Design the piston body for a double-acting air cylinder that drives a long, slender arm.

- Barrel: 25 mm bore, dry air at up to 0.64 MPa on either side.
- Rod: 16 mm, ending in a shoulder, which is the datum. Above it stands an 8 mm stub, 47 mm long, with M8 thread from 32 mm up. The nut is 9.2 mm high and 13 mm across flats.
- Seals to carry: two lip seals 25 × 19 × 3.25 mm facing opposite ways, a guide ring 25 × 22 × 8 mm, and an O-ring 8 × 1.5 that stops leakage along the stub.
- A bumper ring, 15.5 × 23 × 4 mm, lies on each end. The nut must not press on it. The upper ring lands on the barrel's cap, which has a recess 17 mm wide and 13 mm deep for the nut and the stub.
- Sideways load at full stroke: up to 900 N in a jam.
- 300 a year.

Sideways load must go into the guide ring and not the metal, so the body is turned to 24.6 mm, 0.2 mm clear of the bore all round. The ring sits in the middle of the 32 mm length. It takes 900 / (25 × 8) = 4.5 MPa.

A lip seal lies on each side of the ring, in 3.5 mm grooves with a 19 mm root. Both grooves start 4 mm from an end, which leaves solid lands.

The part is turned from 6061-T6, since low mass helps a fast arm. The largest thrust is only 0.64 × 491 = 314 N.

A 16 mm hub stands 3 mm above the upper end. It centres the bumper ring and carries the nut, so the nut clamps metal and leaves the rubber free. Body and hub take 35 mm of the stub, and the nut ends at 44.2 mm. The stub's end stands 47 - 36 = 11 mm above the bumper ring, so it is 2 mm short of the recess's floor when the ring meets the cap.

The bore is 8.05 mm. A recess 11.8 mm wide and 1.15 mm deep at the rod's shoulder squeezes the O-ring.

The model, in FreeCAD:

```python
"""Piston."""

import FreeCAD as App
import Part
from FreeCAD import Vector

LEAD_IN = 0.5  # at the mouth of each fit


def half_section(outside, inside):
    """The half section of a turned piece, from (diameter, z) points that rise in z."""
    points = [Vector(d / 2, 0, z) for d, z in outside + inside[::-1]]
    return Part.Face(Part.makePolygon(points + points[:1]))


def plain(d, z0, z1, edge=0.5):
    """A plain diameter, with its ends chamfered."""
    return [(d - 2 * edge, z0), (d, z0 + edge), (d, z1 - edge), (d - 2 * edge, z1)]


def ring_section(inner, outer, z0, z1):
    return half_section([(outer, z0), (outer, z1)], [(inner, z0), (inner, z1)])


def turned(section):
    return section.revolve(Vector(0, 0, 0), Vector(0, 0, 1), 360)


def groove_outside(piece, grooves, d):
    for root, z, width in grooves:
        piece = piece.cut(turned(ring_section(root, d, z, z + width)))
    return piece


TUBE_OD = 30
TUBE_BORE = 25
ROD_D = 16
PISTON_L, PISTON_HUB, PISTON_STUB_D = 32, 3, 8
PISTON_OUTSIDE = [*plain(TUBE_BORE - 0.4, 0, PISTON_L), (ROD_D, PISTON_L), (ROD_D, PISTON_L + PISTON_HUB)]
WEAR_RING_ID, WEAR_RING_L = 22, 8
CUP_ID = 19
CUP_GROOVE_W = 3.5
PISTON_GROOVES = [
    (CUP_ID, 4, CUP_GROOVE_W),
    (WEAR_RING_ID, (PISTON_L - WEAR_RING_L) / 2 - 0.1, WEAR_RING_L + 0.2),
    (CUP_ID, PISTON_L - 4 - CUP_GROOVE_W, CUP_GROOVE_W),
]
PISTON_RECESS = (11.8, 1.15)  # for an O-ring 8 x 1.5
recess_d, recess_depth = PISTON_RECESS
bore_d = PISTON_STUB_D + 0.05
PISTON_INSIDE = [
    (recess_d, 0),
    (recess_d, recess_depth),
    (bore_d, recess_depth),
    (bore_d, PISTON_L + PISTON_HUB - LEAD_IN),
    (bore_d + 2 * LEAD_IN, PISTON_L + PISTON_HUB),
]

piston = turned(half_section(PISTON_OUTSIDE, PISTON_INSIDE))
piston = groove_outside(piston, PISTON_GROOVES, TUBE_OD)

result = piston
Part.show(result)
```
